The upper deck of a five-inch quadcopter carries a 200 g battery pack and, over its nose, the base of a 150 g action camera; at full thrust they press on it with 20 N and 15 N. Taking the frame's centre as datum and the nose toward -y, it rests on M3 posts at (±12.5, -74), (±12.5, ±23) and (±12.5, 75) mm. Two camera plates, 1.5 mm thick, enter it from below at x = ±10.25 with 6 mm tabs centred at y = -61. A lens guard tips up through the nose and needs an arch through (0, -67) and (±8.3, -71.5), open to the front. Two battery straps, 20 mm wide and 1.2 mm thick, pass through at y = 0 and 38, and an antenna lead comes up on the centreline behind y = 70. Propeller tips sweep past at this height, 18.3 mm from the centreline at y = ±66. Nine a year, used outdoors; weight matters.

The propellers limit the width and the posts set the length. I make the deck 31.8 mm wide round the posts and 29 mm between them, which leaves at least 2.4 mm to the blade tips. It is milled from 1.5 mm 7075-T6 sheet; the eight posts keep the spans short under 20 N and 15 N.

Each strap passes down and up through a pair of slots, 22 x 3 mm, at x = ±9.3. They leave 3.7 mm of metal to the plate's edge and 3.3 mm to the windows between them.

The nose is notched for the lens guard, with more than 3 mm to spare on the centreline at full tilt, but only 0.2 mm at the guard's corners, (±8.3, -71.5). A guard printed slightly oversize will rub there; file its corners until it swings free. At the tail a slot 8 mm wide runs in to y = 66 and lets the antenna lead through from the open end. The camera plates' slots are 1.7 mm wide. Five windows along the middle take out weight.

The model, in CadQuery:

```python
"""Top plate."""

import cadquery as cq

PLATE_T = 1.5
POST_X = 12.5
NOSE_Y = -74
POST_Y = 23
TAIL_Y = 75
M3_CLEAR = 3.2
LOBE = 3.4  # plate round a standoff screw
BODY_X = POST_X + LOBE
NOSE_NOTCH = [(0, -62.8, 3), (5.4, -67, 8), (8.9, -71.8, 5)]  # room for the lens guard
TOP_SIDE = [(9.1, NOSE_Y - LOBE, 2.5), (BODY_X, NOSE_Y - LOBE, 3), (BODY_X, -69, 6), (14.5, -63, 10), (14.5, -32, 10), (BODY_X, -27, 6), (BODY_X, -19, 6), (14.5, -14, 6), (14.5, 14, 6),
            (BODY_X, 19, 6), (BODY_X, 26, 6), (14.5, 31, 6), (14.5, 66, 8), (BODY_X, 71, 6), (BODY_X, TAIL_Y + LOBE, 3), (4, TAIL_Y + LOBE, 2), (4, 66, 3.5), (0, 66, 0)]
WINDOW_R = 2.5
TOP_WINDOWS = [(-37.5, 17, 36), (0, 9, 22), (19, 9, 10), (38, 9, 22), (59.5, 22, 7)]  # y, width, length
CAMERA_W = 19  # 19 mm micro camera format, M2 at each side
SIDE_T = 1.5
SIDE_TAB = (-61, 6)  # y, length
SIDE_SLOT_W = 1.7
STRAP_Y = (0, 38)
STRAP_SLOT = (9.3, 3, 22)  # x, width, length


def four(x, y):
    return [(-x, -y), (x, -y), (x, y), (-x, y)]


def pair(x, y):
    return [(-x, y), (x, y)]


def outline(corners):
    """A closed wire from corners (x, y, radius)."""
    points = [cq.Vector(x, y, 0) for x, y, _ in corners]
    face = cq.Face.makeFromWires(cq.Wire.makePolygon(points, close=True))
    for point, (_, _, radius) in zip(points, corners):
        if radius:
            corner = min(face.Vertices(), key=lambda v: (v.Center() - point).Length)
            face = face.fillet2D(radius, [corner])
    return face.outerWire()


def symmetric(half):
    """The whole outline from its half at x >= 0."""
    right = [c for c in half if c[0] or c[2]]
    return outline(right + [(-x, y, r) for x, y, r in reversed(right) if x])


POSTS = four(POST_X, POST_Y)
NOSE_POSTS = pair(POST_X, NOSE_Y)
TAIL_POSTS = pair(POST_X, TAIL_Y)
SIDE_X = (CAMERA_W + SIDE_T) / 2


def rounded_slots(spots, width, length, radius):
    return (
        cq.Workplane("XY")
        .pushPoints(spots)
        .rect(width, length)
        .extrude(PLATE_T)
        .edges("|Z")
        .fillet(radius)
    )


plate = cq.Workplane("XY").add(symmetric(NOSE_NOTCH + TOP_SIDE)).toPending().extrude(PLATE_T)

for y, width, length in TOP_WINDOWS:
    plate = plate.cut(rounded_slots([(0, y)], width, length, WINDOW_R))

strap_spots = [spot for y in STRAP_Y for spot in pair(STRAP_SLOT[0], y)]
plate = plate.cut(rounded_slots(strap_spots, *STRAP_SLOT[1:], 1))

side_slots = (
    cq.Workplane("XY")
    .pushPoints(pair(SIDE_X, SIDE_TAB[0]))
    .slot2D(SIDE_TAB[1] - 0.6 + SIDE_SLOT_W, SIDE_SLOT_W, 90)
    .extrude(PLATE_T)
)
screw_holes = (
    cq.Workplane("XY")
    .pushPoints(POSTS + NOSE_POSTS + TAIL_POSTS)
    .circle(M3_CLEAR / 2)
    .extrude(PLATE_T)
)

result = plate.cut(side_slots).cut(screw_holes)
```
